This is the rim of a child's tricycle's front wheel, 236 mm in diameter over the tyre.

Radii are from the wheel's centre. The tyre is a round rubber cord, 10 mm thick, with its centreline at 113 mm. A wire inside pulls it inward, and the rim has to keep it from rolling off sideways. Eight 3 mm steel spokes, evenly spaced, run to two hub collars of 18 mm radius, centred 18 mm to the left and right. The spokes are joined rigidly at both ends and must not touch the tyre.

The fork's legs stand 26 mm to each side of the centre plane, and a rivet head above the wheel comes down to 128 mm radius. The wheel may carry 500 N. It is used outdoors on rough paving. 300 a year.

The rim is a steel channel, open outward, 12 mm wide and 8 mm high with 1.5 mm walls. Its bed lies at 108 mm, where the tyre rests. The flanges are 9 mm apart, so they squeeze the 10 mm cord and hold it sideways; they end at 114.5 mm and leave 3.5 mm of rubber to meet the ground.

Between two spokes the rim spans about 84 mm. With 500 N there, the moment is 500 × 84 / 8 = 5.3 Nm, and a section modulus of about 43 mm³ gives some 120 MPa. S355 carries that with margin.

Channel is rolled to a hoop, its seam welded and the holes drilled afterwards. They are 3.1 mm wide and lean 11.3° to alternate sides, in line with the spokes. The spokes are plug welded from the bed side and end just below it, clear of the rubber. The rim is painted all over.

The part in CadQuery (millimetres):

```python
"""Front rim."""

from math import atan, degrees

import cadquery as cq

R = 118
TYRE = 10  # diameter
RIM_W = 12
SPOKES = 8
WIRE = 3  # diameter of a spoke
COLLAR = 18  # from the wheel's middle
RIM_H, RIM_T = 8, 1.5
SPOKE_PLAY = 0.1
COLLAR_D = 36

bed_r = R - TYRE


def spoke_places():
    """Each spoke's frame, z outward, on the rim's bed; the spokes take the two collars in turn."""
    lean = degrees(atan(COLLAR / (bed_r - COLLAR_D / 2)))
    return [
        cq.Location((0, 0, 0), (0, 0, 1), 360 * k / SPOKES)
        * cq.Location((bed_r, 0, 0))
        * cq.Location((0, 0, 0), (0, 1, 0), 90 + lean * (-1) ** k)
        for k in range(SPOKES)
    ]


inner_r = bed_r - RIM_T
outer_r = inner_r + RIM_H
half_w = RIM_W / 2

hoop = (
    cq.Workplane("XZ")
    .polyline([
        (inner_r, -half_w),
        (outer_r, -half_w),
        (outer_r, -half_w + RIM_T),
        (bed_r, -half_w + RIM_T),
        (bed_r, half_w - RIM_T),
        (outer_r, half_w - RIM_T),
        (outer_r, half_w),
        (inner_r, half_w),
    ])
    .close()
    .revolve(360, (0, 0, 0), (0, 1, 0))
)

spoke_holes = (
    cq.Workplane("XY")
    .pushPoints(spoke_places())
    .cylinder(4 * RIM_T, (WIRE + SPOKE_PLAY) / 2)
)

result = hoop.cut(spoke_holes)
```
